- Datum: centre of a drone's electronics bay, on its floor; x to the right, y to the tail. The deck is 43 mm above.
- The part closes the bay between nose and right front corner. The left side needs its mirror image: 200 a year in all.
- Nose post, 6.35 mm: (15.5, −79.2). A 6 × 1.5 mm O-ring under the deck, squeezed to 1.2 mm, presses the wall down. The deck itself must not touch it.
- A camera cheek stands beside this post, its face at x = 12. Beside the O-ring, which reaches past that face, the cheek is cut away to 1.5 mm below the deck.
- Corner post: (52.1, −42.1), in a sleeve of 9.4 mm. From there a fork reaches 9 mm along the wall's line. Its slot is 2.6 mm wide, centred on radius 97.5 round the rotor axis (120, −110).
- Blades sweep 89 mm radius round that axis.
- No load but air and handling; dry use.

Left and right differ only by a mirror, so I make the wall the same from top and bottom. Turned upside down it fits the other side, and one print file covers all 200.

That is why both ends of the post sleeve have an O-ring recess, though only the upper one is used. The wall is 42.7 mm high and stays clear of the deck.

It is 2 mm thick and follows the rotor's circle at 96.5 mm radius, more than 7 mm outside the blades. Its rear end slips into the fork with 0.3 mm play each side and stops 5 mm from the corner post's centre, clear of the sleeve there.

At the nose the sleeve has a 6.9 mm bore, loose on the post. It is cut off at x = 13.6, so it is open toward the cheek and leaves 1.6 mm to it.

PA12 printed from powder suits a thin curved wall in this number.

CAD program (build123d, mm):

```python
"""Nose wall. Serves on the left too, upside down."""

from math import cos, radians, sin
from build123d import *

AXIS_X, AXIS_Y = 120, 110
LEG_H = 39
RING_T = 4
PLATE_T = 3
SPACER_H, CAGE_POST_H = 12, 35
LOWER_Z = LEG_H + RING_T  # face of the lower motors
GUARD_Z = LOWER_Z + CAGE_POST_H
UPPER_Z = GUARD_Z + PLATE_T + CAGE_POST_H  # face of the upper motors
FLOOR_Z = LOWER_Z + SPACER_H
BAY_Z = FLOOR_Z + PLATE_T
DECK_Z = UPPER_Z - SPACER_H - PLATE_T
BAY_H = DECK_Z - BAY_Z
ROOT_ANGLE = 45
ROOT_R = 96
STAY_R = 92.7
STAY_ANGLE = 25.6
ROOT_X, ROOT_Y = AXIS_X - ROOT_R * cos(radians(ROOT_ANGLE)), AXIS_Y - ROOT_R * sin(radians(ROOT_ANGLE))
SIDE_X = AXIS_X - STAY_R * cos(radians(ROOT_ANGLE + STAY_ANGLE))
END_Y = AXIS_Y - STAY_R * sin(radians(ROOT_ANGLE - STAY_ANGLE))
SIDE_POST_Y, END_POST_X = 9, 15.5
WALL_R, WALL_T, WALL_X, WALL_Y = 96.5, 2, 93, 83
WALL_H = BAY_H - 0.3  # the deck clamps on the posts, never on the nylon
O_RING_GAP = 1.2
SLEEVE_BORE = 6.9
SLEEVE_D = 9.6
CUP_D = 9.4
FORK_PLAY = 0.3
NOSE_GAP = 13.6
QUADRANTS = ((-1, -1), (1, -1), (1, 1), (-1, 1))


def four(x, y):
    return [(i * x, j * y) for i, j in QUADRANTS]


def corners(sketch, where=lambda x, y: True):
    """The vertices of a sketch at which its outline kinks."""
    ends = [(edge @ t, edge % t) for edge in sketch.edges() for t in (0, 1)]
    found = []
    for vertex in sketch.vertices():
        ways = [way for point, way in ends if (point - Vector(vertex)).length < 1e-4]
        if len(ways) == 2 and abs(ways[0].dot(ways[1])) < 0.9999 and where(vertex.X, vertex.Y):
            found.append(vertex)
    return found


ROTOR_CENTRES = four(AXIS_X, AXIS_Y)
ROOT_POSTS = four(ROOT_X, ROOT_Y)
WALL_POSTS = four(SIDE_X, SIDE_POST_Y) + four(END_POST_X, END_Y)


def wall_plan(root_room, *share):
    """The part of the body's wall that lies within the outline share; it leaves the diameter root_room free round each root post."""
    with BuildSketch() as room:
        Rectangle(2 * (WALL_X - WALL_T), 2 * (WALL_Y - WALL_T))
        with Locations(ROTOR_CENTRES):
            Circle(WALL_R + WALL_T, mode=Mode.SUBTRACT)
        fillet(corners(room), 3 - WALL_T)
    with BuildSketch() as plan:
        Rectangle(2 * WALL_X, 2 * WALL_Y)
        with Locations(ROTOR_CENTRES):
            Circle(WALL_R, mode=Mode.SUBTRACT)
        fillet(corners(plan), 3)
        add(room.sketch, mode=Mode.SUBTRACT)
        with Locations(WALL_POSTS):
            Circle(SLEEVE_D / 2)
            Circle(SLEEVE_BORE / 2, mode=Mode.SUBTRACT)
        with Locations(ROOT_POSTS):
            Circle(root_room / 2, mode=Mode.SUBTRACT)
        Polygon(*share, align=None, mode=Mode.INTERSECT)
    return plan.sketch


with BuildPart() as wall:
    extrude(wall_plan(CUP_D + 2 * FORK_PLAY, (NOSE_GAP, AXIS_X - AXIS_Y - NOSE_GAP), (NOSE_GAP, -AXIS_Y), (AXIS_X, -AXIS_Y)), amount=WALL_H)
    with Locations((END_POST_X, -END_Y, BAY_H), (END_POST_X, -END_Y, WALL_H - BAY_H)):
        Cylinder(SLEEVE_D / 2 + 0.2, 2 * O_RING_GAP, mode=Mode.SUBTRACT)

result = wall.part
```
